- Holds one vacuum interrupter of a 12 kV breaker upright on an earthed steel deck, and carries its lower terminal.
- Datum: deck top, on the pole's axis. The deck has a 70 mm hole and four 9 mm holes at x = ±18, y = ±55 mm. An insulating ring, 89.8 mm across and 10 mm high, fits inside the foot.
- Interrupter: 86 mm across. Its 37.5 mm collar bears upward at 262 mm; its 25 mm stem goes on up to 280 mm. A disc spring, 2.4 mm high when fitted, lies under a 38 mm wide bar that leaves forward at 280 mm.
- Moving clamp: 51 mm wide, between 98 and 129 mm over its travel, fitted from front and rear. Its connector leaves to the rear.
- Lower terminal: M10 bolt, 160 mm up; seat 110 mm behind the axis.
- Barriers stand 58.8 mm to either side.
- Load: 2.7 kN contact force upward; disc spring 4.6 kN. Impulse 75 kV, 40 °C.
- 450 a year.

The interrupter's ends are live and the deck is earthed, so one piece must both carry and insulate. Cast epoxy does this, and takes threaded inserts in the mould.

- A tube of 90 mm bore leaves 2 mm round the interrupter. Its wall is 6 mm.
- A 15.6 mm web at 262 mm takes the collar from below and the disc spring from above.
- Two windows, 56 mm wide and from 90 to 132 mm up, let the clamp in and leave 3 mm over it at the end of its travel. They leave about 1,090 mm² of tube, so 2.7 kN pulls it with 2.5 MPa.
- The tube rises 55 mm above the web and surrounds the live upper joint. A slot in front lets the bar out.
- The lower terminal sits on a 32 mm post with two sheds, which lengthen the surface path to the deck.
- The foot is 104 mm wide, inside the barriers, and 28 mm thick. Its insert pockets open downward and are 16 mm deep, so 12 mm of resin covers the earthed metal.

CAD program (FreeCAD, mm):

```python
"""Pole support. The lower terminal is on a ribbed post, 160 above the deck and some 245 from it along the resin."""

import FreeCAD as App
import Part
from FreeCAD import Vector
import math


def grid(xs, ys):
    return [(x, y) for x in xs for y in ys]


def both(half):
    return -half, half


T8 = 7.94
DECK_Z = 280
POLE_SCREWS = grid(both(18), both(55))
POLE_FOOT, POLE_INSERT_D, POLE_INSERT_H = 28, 14, 16  # screwed from below, so that resin covers what is earthed
POLE_BORE, POLE_D, POLE_WINDOW = 90, 102, (-28, 28, 90, 132)
BOTTLE_Z = 414
CAP_H = 11.6
CERAMIC_H = 50
SEAL_T = 0.8
SHIELD_FLANGE = SEAL_T
SHIELD_Z = BOTTLE_Z + CAP_H + CERAMIC_H + SHIELD_FLANGE / 2
BOTTLE_TOP = 2 * SHIELD_Z - BOTTLE_Z
DISC_SPRING, DISC_FITTED = (50, 25.4, 2), 2.4  # DIN 2093 B 50: holds the bottle to its web with 4.6 kN, whatever the casting's scatter
BRIDGE_Z = 560  # underside of the top links
FLEX_T = T8
RISER_Y, TERMINAL_Z = 126, 440  # from the pole's axis; from the floor
TERMINAL_Y, TERMINAL_R = RISER_Y - T8 - FLEX_T, 16
TERMINAL_INSERT_D, TERMINAL_INSERT_H = 16, 20
COLLAR_T = 4
Y, Z = Vector(0, 1, 0), Vector(0, 0, 1)


def outline(points, up=Y):
    """A face through corners (x, y), or (x, y, radius) where they are rounded.

    Its x runs along X and its y along up.
    """
    corners = [Vector(p[0], 0, 0) + up * p[1] for p in points]
    arcs, ends = [], []
    for i, p in enumerate(points):
        corner = corners[i]
        radius = p[2] if len(p) > 2 else 0
        if not radius:
            arcs.append(None)
            ends.append((corner, corner))
            continue
        back = (corners[i - 1] - corner).normalize()
        ahead = (corners[(i + 1) % len(corners)] - corner).normalize()
        half = back.getAngle(ahead) / 2
        reach = radius / math.tan(half)
        start, end = corner + back * reach, corner + ahead * reach
        middle = corner + (back + ahead).normalize() * (radius / math.sin(half) - radius)
        arcs.append(Part.Arc(start, middle, end).toShape())
        ends.append((start, end))
    edges = []
    for i, arc in enumerate(arcs):
        if arc:
            edges.append(arc)
        edges.append(Part.makeLine(ends[i][1], ends[(i + 1) % len(ends)][0]))
    return Part.Face(Part.Wire(edges))


def rect(x0, x1, y0, y1, radius=0):
    return [(x0, y0, radius), (x1, y0, radius), (x1, y1, radius), (x0, y1, radius)]


def sheds(core, rim, places):
    """Corners of a profile that runs toward +Y."""
    return [p for y in places for p in [(core, y - 3), (rim, y - 2, 1.5), (rim, y + 2, 1.5), (core, y + 3)]]


under, over, terminal = BOTTLE_TOP + COLLAR_T - DECK_Z, BRIDGE_Z - DISC_FITTED - DECK_Z, TERMINAL_Z - DECK_Z
inner, outer = POLE_BORE / 2, POLE_D / 2

foot = outline(rect(*both(outer + 1), *both(66), 12)).extrude(Z * POLE_FOOT)
pole = outline(
    [(0, 0), (outer, 0), (outer, over + 55, 2), (inner, over + 55, 2), (inner, over, 3), (0, over)], Z
).revolve(Vector(0, 0, 0), Z, 360)
ribbed = outline(
    [(0, 0), (TERMINAL_R, 0), *sheds(TERMINAL_R, 27, (70, 86)), (TERMINAL_R, TERMINAL_Y, 2), (0, TERMINAL_Y)]
).revolve(Vector(0, 0, 0), Y, 360).translated(Z * terminal)
part = foot.multiFuse([pole, ribbed]).removeSplitter()

part = part.cut(Part.makeCylinder(inner, under + 1, Vector(0, 0, -1)))
part = part.cut(Part.makeCylinder(DISC_SPRING[1] / 2, over + 2, Vector(0, 0, -1)))

# for the stem clamp and its connector
window = outline(rect(*POLE_WINDOW, 5), Z).translated(Vector(0, -60, 0)).extrude(Vector(0, 120, 0))
part = part.cut(window)

# for the top link
x0, x1 = POLE_WINDOW[:2]
part = part.cut(Part.makeBox(x1 - x0, 60, 70, Vector(x0, -60, over)))

for x, y in POLE_SCREWS:
    part = part.cut(Part.makeCylinder(POLE_INSERT_D / 2, POLE_INSERT_H, Vector(x, y, 0)))
part = part.cut(
    Part.makeCylinder(TERMINAL_INSERT_D / 2, TERMINAL_INSERT_H, Vector(0, TERMINAL_Y, terminal), Vector(0, -1, 0))
)

result = part.removeSplitter()
Part.show(result)
```
